A vibrating food tray rides on two packs of leaf springs, and this part joins the packs' upper ends and carries the tray. The packs lean 20 degrees from vertical, tops toward the rear, and bear on the part's front and rear outer faces, which are 190 mm apart measured level. Each pack is 95 mm wide, with two M8 bolts 50 mm apart, on a line 37.6 mm below the tray's seat; its clamp reaches 15 mm below that line. The front pair of bolts are rods that also pull the magnet's armature, with 780 N at peak, and must slide through for setting. At full stroke each pack pushes and pulls with 0.8 kN, 50 times a second, as if applied 63 mm below the bolt line. Side angles will be welded across both open sides. Yearly need: 200.

The two spring faces and the tray's seat make a channel, so it is one strip of stainless 304, laser-cut and bent twice. The legs follow the springs' lean, which makes the corners 110 degrees at the front and 70 at the rear.

The top of each leg is the weak place. The bolt line is 40 mm down the leg, so the spring force acts at 103 mm: 800 x 103 = 82,400 N mm. On a section of 130 x 6 mm (780 mm³) that is 106 MPa, before the side angles help. At the front the magnet's 780 N, 40 mm down the leg, can add 40 MPa. In 4 mm sheet the springs alone would give 238 MPa, above the yield of 304, so 6 mm it is.

The 130 mm width leaves 17.5 mm beside each pack. The legs end with the clamps, 15 mm below the bolts. Holes of 9 mm let the armature's rods slide when the gap is set.

The part in FreeCAD (millimetres):

```python
"""Spring yoke. Its origin is level with its top and straight above the front spring's lower clamp, which is in the open, 56.8 mm in front of the sharp corner between top and front leg. The armature's rods slide through it, and their nuts set the air gap."""

from math import cos, radians, sin, tan
import FreeCAD as App
import Part
from FreeCAD import Vector

CLEAR = {4: 4.5, 5: 5.5, 6: 6.6, 8: 9, 10: 11, 12: 13, 14: 15, 16: 17}
LEAN, SEAT_XS, SEAT_Z = 20, (1020, 1210), 305
SPRING_SPAN = 126
CLAMP_W = 30
CLAMP_BOLTS = 50
YOKE_TOP, YOKE_W, YOKE_T = 461, 130, 6

SPRING_WAY = Vector(sin(radians(LEAN)), 0, cos(radians(LEAN)))
THROW = Vector(-cos(radians(LEAN)), 0, sin(radians(LEAN)))


def on_lean(x, z):
    """The side-view point at height z of the leaning line that crosses the lower clamps' height at x."""
    return Vector(x + (z - SEAT_Z) * tan(radians(LEAN)), 0, z)


def cross_edges(shape, z):
    """The edges at height z that run across the yoke."""
    return [e for e in shape.Edges
            if abs(e.CenterOfMass.z - z) < 1e-4 and abs(e.BoundBox.YLength - YOKE_W) < 1e-3]


front, rear = SEAT_XS
toe = SEAT_Z + (SPRING_SPAN - CLAMP_W / 2) * cos(radians(LEAN))
radius = 9

# Side view with sharp corners: up the rear leg, along the top, down the front leg, and back along the inside
inset = YOKE_T / cos(radians(LEAN))
rise = YOKE_T * sin(radians(LEAN))
points = [
    on_lean(rear, toe),
    on_lean(rear, YOKE_TOP),
    on_lean(front, YOKE_TOP),
    on_lean(front, toe),
    on_lean(front + inset, toe - rise),
    on_lean(front + inset, YOKE_TOP - YOKE_T),
    on_lean(rear - inset, YOKE_TOP - YOKE_T),
    on_lean(rear - inset, toe + rise),
]
profile = Part.Face(Part.makePolygon(points + points[:1]))
yoke = profile.translated(Vector(0, -YOKE_W / 2, 0)).extrude(Vector(0, YOKE_W, 0))

# Bends, the inside first so that the sheet keeps its thickness
yoke = yoke.makeFillet(radius, cross_edges(yoke, YOKE_TOP - YOKE_T))
yoke = yoke.makeFillet(radius + YOKE_T, cross_edges(yoke, YOKE_TOP))

# Clamp bolt holes, from outside each leg
holes = []
for x, way in zip(SEAT_XS, (1, -1)):
    outward = THROW * way
    for s in (-1, 1):
        point = Vector(x, s * CLAMP_BOLTS / 2, SEAT_Z) + SPRING_WAY * SPRING_SPAN
        holes.append(Part.makeCylinder(CLEAR[8] / 2, YOKE_T + 2, point + outward, outward * -1))
yoke = yoke.cut(holes)

result = yoke.translated(Vector(-front, 0, -YOKE_TOP))
Part.show(result)
```
